A servo motor sits inside the tilting body of a robot's wrist and is fitted from the rear. The opening must then be closed against chips and knocks.

- Opening: 108 × 104 mm, in a flat milled face of 140 × 128 mm with 20 mm corner radii.
- M5 threads, 10 mm deep, in the middle of each side: 62 mm from the centre on the long axis, 58 mm on the short one.
- The motor ends 6 mm inside the face.
- Behind the face there is at least 50 mm of free room as the body swings.
- No cable passes here, and no oil stands behind it.
- It comes off only to change the motor.
- Wood dust, damp, an occasional blow from a splinter. 500 a year.

Nothing but dust and splinters presses on it, so a flat sheet is enough. I cut it by laser from 3 mm mild steel, with its holes, and paint it. At that thickness it stays flat between four screws and will not be dented onto the motor, 6 mm behind.

The outline is 138 × 126 mm with 20 mm corners. It stays 1 mm inside the body's face all round, so small errors in the casting never leave a sharp edge standing out.

The holes are 5.5 mm. Those on the long sides lie 5 mm from the edge, which leaves about 2 mm of metal outside them. That is thin, but they only hold the sheet down. There is no gasket: the faces are flat, and a motor with a closed case tolerates the little dust that gets in.

CAD program (FreeCAD, mm):

```python
"""Tilt lid.

The origin lies on the opening's centre line, 86 mm inside the body's milled face, which looks toward -X. Y runs along the long axis, Z along the short one.
"""

import FreeCAD as App
import Part
from FreeCAD import Vector

CLEARANCE = {3: 3.4, 4: 4.5, 5: 5.5, 6: 6.6, 8: 9, 10: 11, 12: 13.5, 16: 17.5, 24: 25}

PLATE = 3
TILT_REAR = -86
TILT_LID_THREADS = [(0, 58), (-62, 0), (0, -58), (62, 0)]
TILT_LID_OUTLINE = (-69, 69, -63, 63, 20)

y0, y1, z0, z1, radius = TILT_LID_OUTLINE
level = TILT_REAR - PLATE

plate = Part.makeBox(PLATE, y1 - y0, z1 - z0, Vector(level, y0, z0))
corners = [e for e in plate.Edges if abs(e.BoundBox.XLength - PLATE) < 0.01]
plate = plate.makeFillet(radius, corners)

holes = [
    Part.makeCylinder(CLEARANCE[5] / 2, PLATE + 2, Vector(level - 1, y, z), Vector(1, 0, 0))
    for y, z in TILT_LID_THREADS
]

result = plate.cut(holes)
Part.show(result)
```
